Two belts run over the top of a sliding stage, one above the other. At one end, a sheave and a buffer must sit 11 mm higher than at the other end, and this part lifts them. Heights count from the stage's top face.

Sheave and buffer stand in line along the belt, 23 mm apart, each on its own M4 screw that goes down into the stage. Under each lies a round spacer, 7 mm across and 3.5 mm high. The sheave is the outer one, 13 mm from the stage's end. Its belt pulls toward the stage's middle with up to 600 N, 17 mm above the top face.

The end blocks of the lower belt pass on both sides, 1 to 11 mm above the top face. They leave a lane 10 mm wide, centred on the two screws. 600 are needed a year.

A lane of 10 mm sets the width: 8 mm, with 1 mm free on either side for the passing belt ends. The height is the 11 mm of lift.

What is left to choose is the length. The belt tips the sheave inward with 600 x 0.017 = 10.2 N m. An 8 mm post under the sheave alone would have a lever of 4 mm and load its screw with some 2.5 kN more. One block under both sheave and buffer, 42 mm long, reaches 32.5 mm inward from the sheave's screw, and the extra load from tipping at the block's foot drops to about 310 N. The sheave's 7 mm spacer now sets the screw's load: the belt pulls 6 mm above the block, the spacer's lever is 3.5 mm, and 600 x 6 / 3.5 gives about 1.0 kN. That is still well under the post's 2.5 kN.

It is laser-cut from 8 mm 6061 plate as a 42 x 11 mm strip. Two 4.5 mm holes are drilled through its edge in a jig, 23 mm apart. The block is symmetrical, so it fits either way round.

The model, in build123d:

```python
"""Sheave block. It lifts the upper belt's sheave and buffer; it is long in the belt's direction, and narrow so that the lower belt's ends pass."""

from build123d import *

CLEAR = {3: 3.4, 4: 4.5, 5: 5.5, 6: 6.6}
SHEAVE_Y = 322
LEVEL_Z = {1: 107.5, -1: 118.5}
BUFFER_Y = 299
SHEAVE_BLOCK = (8, 42, LEVEL_Z[-1] - LEVEL_Z[1])
BASE, TOP = (Align.CENTER, Align.CENTER, Align.MIN), (Align.CENTER, Align.CENTER, Align.MAX)


def drilled(d, depth):
    Cylinder(d / 2, depth, align=TOP, mode=Mode.SUBTRACT)


with BuildPart() as block:
    Box(*SHEAVE_BLOCK, align=BASE)
    with Locations((0, 0, SHEAVE_BLOCK[2])), GridLocations(0, SHEAVE_Y - BUFFER_Y, 1, 2):
        drilled(CLEAR[4], SHEAVE_BLOCK[2])

result = block.part
```
